The moving table of a belt axis. Datum: midway between its guide shafts, y from mid-length.

- Straddle a track: 16 mm shafts at x ±50, flat top 80 mm wide at z 20.
- Four 42 x 18 mm rollers, inner rings 20 mm long, centred at x ±75, y ±55, z 0. They enter from below on axles with a 45 mm head and a 10 mm spigot to z 18; an M6 screw ends at z 32.4.
- Two belt tensioners: wings out to x ±67, z 29.9 to 35.5; M6 draw screws at x ±54.5, z 28, ending at y ±10. Each tensioner pulls 5,100 N.
- End plates: M8 at x ±80, z 40. Covers 18 mm high, out to x ±91, project 1 mm at z 0; their screws, at x ±81 and ±87, 2.8 mm.
- Tooling: 200 x 200 mm at z 60, slot 8, 40 mm grid.
- 2,000 N down, 3,900 N sideways, repeated.
- 120 a year; dies allowed.

The slots, the tensioners' guides and the two legs all run straight through, so an extrusion in 6063-T6 gives most of the shape. It is sawn to 200 mm. The cores for the end plates' M8 threads and the draw screws' M6 threads come from the die too.

Each roller has a pocket of 45 mm diameter, bored from below to z 10. The pocket, the spigot's seat and the M6 thread lie in line and are cut in one set-up, so all four axles stand parallel. Four small holes in the middle slot bolt the body down for this.

Milling cuts the inner shoulders back to two lugs, 46 mm long, which take the draw screws. The rest becomes room for the tensioners. The bridge is 11.5 mm thick under the slots, and a round groove above each lug keeps the lug's root clear of it. Recesses and voids in the ends clear the covers and their screws. Repeated side loads must act near the shafts.

The model, in build123d:

```python
"""Carriage body."""

import math
from build123d import *

THREADS = {4: (0.7, 3.3), 5: (0.8, 4.2), 6: (1.0, 5.0), 8: (1.25, 6.8)}
DRILL_POINT = 140
LEAD_IN, REAM_ROOM = 0.5, 0.5
GRID = 40
SLOT_W, SLOT_LIP, SLOT_HEAD, SLOT_DEPTH, SLOT_MOUTH_R = 8, 4.5, 21, 12.5, 0.8
SLOT_CHAMBER = [(SLOT_W / 2, -SLOT_LIP, 0.6), (SLOT_HEAD / 2, -SLOT_LIP, 0.7), (8, -9, 8), (SLOT_W / 2, -SLOT_DEPTH, 4)]  # right half, as corners (u, v, radius)
CORE_D = 6.8
CORNER_R, CORNER_HOLE_D, CORNER_HOLE_IN = 4, 4.2, 5
SHAFT_Z = 100
TOOTH_H = 2.5
BELT_BACK = 2
PULLEY_D = 87.3
PULLEY_Z = 80
BELT_LIFT = 1.8  # in the carriage; it leaves 1 mm under the clamps
CARRIAGE_L, CARRIAGE_W, CARRIAGE_TOP, CARRIAGE_BOTTOM = 200, 200, 60, -16
LEG_X, SHOULDER_Z, CHANNEL_X, CEILING_Z = 63, 20, 41, 36  # the bridge between the legs is 11.5 thick under the slots
CARRIAGE_VOIDS = [[(85, 14, 2), (96, 14, 2), (96, 25, 2), (85, 30, 2)], [(78, -7, 2), (96, -7, 2), (96, 7, 2), (78, 7, 2)]]  # of the right half
ROLLER_RING_W = 20
ROLLER_X = 75
ROLLER_Y = 55
POCKET_D, POCKET_ROOF = 45, ROLLER_RING_W / 2  # bored H7 from below; the axle's head closes it
SPIGOT_D = 10
AXLE_TOP = 18
M6_HOLE = 6.6
AXLE_TAP_Z = 34
FIXTURE_HOLES = [(0, y) for y in (-80, -12, 12, 80)]  # in the floor of the middle slot, to bolt the body down for boring
WIPER_SCREW_X, WIPER_SCREW_Z, WIPER_TAP = 80, 40, 16
BACK_Z = PULLEY_Z + PULLEY_D / 2 + BELT_BACK + BELT_LIFT - SHAFT_Z
CLAMP_T = 9
CLAMP_FLOOR = 2
CLAMP_Z = BACK_Z - BELT_BACK - TOOTH_H - CLAMP_FLOOR
WING_Z = CLAMP_Z + CLAMP_T
WING_X = 67
WING_PLAY = 0.4
EAR_X = 61
TENSION_X, TENSION_Z = 54.5, 28  # two M6 screws draw each clamp toward the lugs, level with the belt
LUG_L, LUG_R, LUG_TAP, WAY_X = 46, 5, 20, LEG_X - 0.5
LUG_RELIEF_X, LUG_RELIEF_Z, LUG_RELIEF_R = 50, 32, 3  # a round groove over each lug keeps its root clear of the thin bridge under the slot
GUIDE_IN, GUIDE_X, GUIDE_LEAD_D = EAR_X - 0.5, WING_X + WING_PLAY, 10
GUIDE_MIDDLE = ((WAY_X + WING_X) / 2, (WING_Z + CEILING_Z) / 2)
COVER_X = 82
COVER_ROOM = 20
COVER_SINK = 1.5
HANGING = (Align.CENTER, Align.CENTER, Align.MAX)


def rounded(corners):
    """A face from corners (u, v, radius)."""
    with BuildLine() as line:
        FilletPolyline([c[:2] for c in corners], radius=[c[2] for c in corners], close=True)
    face = Face(line.wire())
    return face if face.normal_at().Z > 0 else -face


def both_sides(half):
    """The corners of an outline that is symmetric about u = 0, from those of its right half."""
    return half + [(-u, v, r) for u, v, r in reversed(half)]


def turned(profile):
    """A solid of revolution about z from corners (radius, z)."""
    with BuildPart() as part:
        with BuildSketch(Plane.XZ):
            Polygon(*profile, align=None)
        revolve(axis=Axis.Z)
    return part.part


def point_length(d):
    return d / 2 / math.tan(math.radians(DRILL_POINT / 2))


def drill_depth(size, tap_depth):
    """How deep the full diameter of the tap drill goes under a blind thread."""
    return tap_depth + 2 * THREADS[size][0]


def tapped_hole(size, depth):
    """A blind tapped hole down from z = 0, with its drilled run-out."""
    drill, floor = THREADS[size][1], -drill_depth(size, depth)
    return turned([(0, 0), (size / 2, 0), (size / 2, -depth), (drill / 2, -depth), (drill / 2, floor), (0, floor - point_length(drill))])


def reamed_hole(d, depth):
    """A blind reamed hole down from z = 0, with a lead-in; the drill goes a little deeper."""
    drill = round(d - 0.2, 1)
    return turned([(0, 0), (d / 2 + LEAD_IN, 0), (d / 2, -LEAD_IN), (d / 2, -depth), (drill / 2, -depth), (drill / 2, -depth - REAM_ROOM), (0, -depth - REAM_ROOM - point_length(drill))])


def slot_section():
    """Slot 8 in a face that lies on v = 0, with the metal below."""
    return rounded(both_sides([(SLOT_W / 2 + 2, 1, 0), (SLOT_W / 2 + 2, 0, 0), (SLOT_W / 2, 0, SLOT_MOUTH_R), *SLOT_CHAMBER]))


def carriage_section():
    half_w = CARRIAGE_W / 2
    guide = [(GUIDE_IN, WING_Z, 0.5), (GUIDE_X, WING_Z, 0.4), (GUIDE_X, CEILING_Z, 0.8), (GUIDE_IN, CEILING_Z, 0.5)]  # for a tensioner's wing
    relief = [(LUG_RELIEF_X, CEILING_Z, LUG_RELIEF_R), (LUG_RELIEF_X, LUG_RELIEF_Z, 0.8), (CHANNEL_X, LUG_RELIEF_Z, 0.5)]
    with BuildSketch() as section:
        add(rounded(both_sides([*relief, (CHANNEL_X, SHOULDER_Z, 2), (LEG_X, SHOULDER_Z, 0.5), (LEG_X, CARRIAGE_BOTTOM, 1),
                                (half_w, CARRIAGE_BOTTOM, CORNER_R), (half_w, CARRIAGE_TOP, CORNER_R)])))
        with Locations(*[(k * GRID, CARRIAGE_TOP) for k in range(-2, 3)], *[Location((s * half_w, WIPER_SCREW_Z), -s * 90) for s in (1, -1)]):
            add(slot_section(), mode=Mode.SUBTRACT)
        for side in (1, -1):
            for void in (guide, *CARRIAGE_VOIDS):
                add(rounded([(side * u, v, r) for u, v, r in void]), mode=Mode.SUBTRACT)
            with Locations((side * (half_w - CORNER_HOLE_IN), CARRIAGE_TOP - CORNER_HOLE_IN)):
                Circle(CORNER_HOLE_D / 2, mode=Mode.SUBTRACT)
            with Locations((side * WIPER_SCREW_X, WIPER_SCREW_Z)):
                Circle(CORE_D / 2, mode=Mode.SUBTRACT)
            with Locations((side * TENSION_X, TENSION_Z)):
                Circle(THREADS[6][1] / 2, mode=Mode.SUBTRACT)
    return section.sketch


def on_end(end, x, z, y=CARRIAGE_L / 2):
    """A place on each side of a face that looks toward that end of the carriage."""
    return [Plane(origin=(s * x, end * y, z), x_dir=(1, 0, 0), z_dir=(0, end, 0)) for s in (1, -1)]


with BuildPart() as body:
    extrude(Plane.XZ * carriage_section(), amount=CARRIAGE_L / 2, both=True)
    with BuildSketch(Plane.XY.offset(CEILING_Z)):  # the shoulders are cut back to two lugs for the tension screws
        with GridLocations(0, CARRIAGE_L + LUG_L, 1, 2):
            RectangleRounded(2 * WAY_X, CARRIAGE_L, LUG_R)
    extrude(amount=-CEILING_Z, mode=Mode.SUBTRACT)
    with Locations(*FIXTURE_HOLES):
        Hole(M6_HOLE / 2)
    with GridLocations(2 * ROLLER_X, 2 * ROLLER_Y, 2, 2):  # roller pocket, spigot's seat H7 and thread in line
        with Locations(Plane(origin=(0, 0, CARRIAGE_BOTTOM), z_dir=(0, 0, -1))):
            CounterSinkHole(POCKET_D / 2, POCKET_D / 2 + LEAD_IN, POCKET_ROOF - CARRIAGE_BOTTOM, 90)
        with Locations(Plane(origin=(0, 0, POCKET_ROOF), z_dir=(0, 0, -1))):
            add(reamed_hole(SPIGOT_D, AXLE_TOP + 1 - POCKET_ROOF), mode=Mode.SUBTRACT)
            add(tapped_hole(6, AXLE_TAP_Z - POCKET_ROOF), mode=Mode.SUBTRACT)
    for end in (1, -1):
        with Locations(*on_end(end, TENSION_X, TENSION_Z, LUG_L / 2)):
            Cylinder(6 / 2, LUG_TAP, align=HANGING, mode=Mode.SUBTRACT)
        with Locations(*on_end(end, *GUIDE_MIDDLE)):  # lead-in for the wings
            Cone(0, GUIDE_LEAD_D / 2, GUIDE_LEAD_D / 2, align=HANGING, mode=Mode.SUBTRACT)
        with Locations(*on_end(end, WIPER_SCREW_X, WIPER_SCREW_Z)):
            Cylinder(8 / 2, WIPER_TAP, align=HANGING, mode=Mode.SUBTRACT)
        with BuildSketch(Plane.XZ.offset(end * CARRIAGE_L / 2)):  # room for the felt covers
            SlotCenterToCenter(2 * COVER_X, COVER_ROOM)
        extrude(amount=-end * COVER_SINK, mode=Mode.SUBTRACT)

result = body.part
```
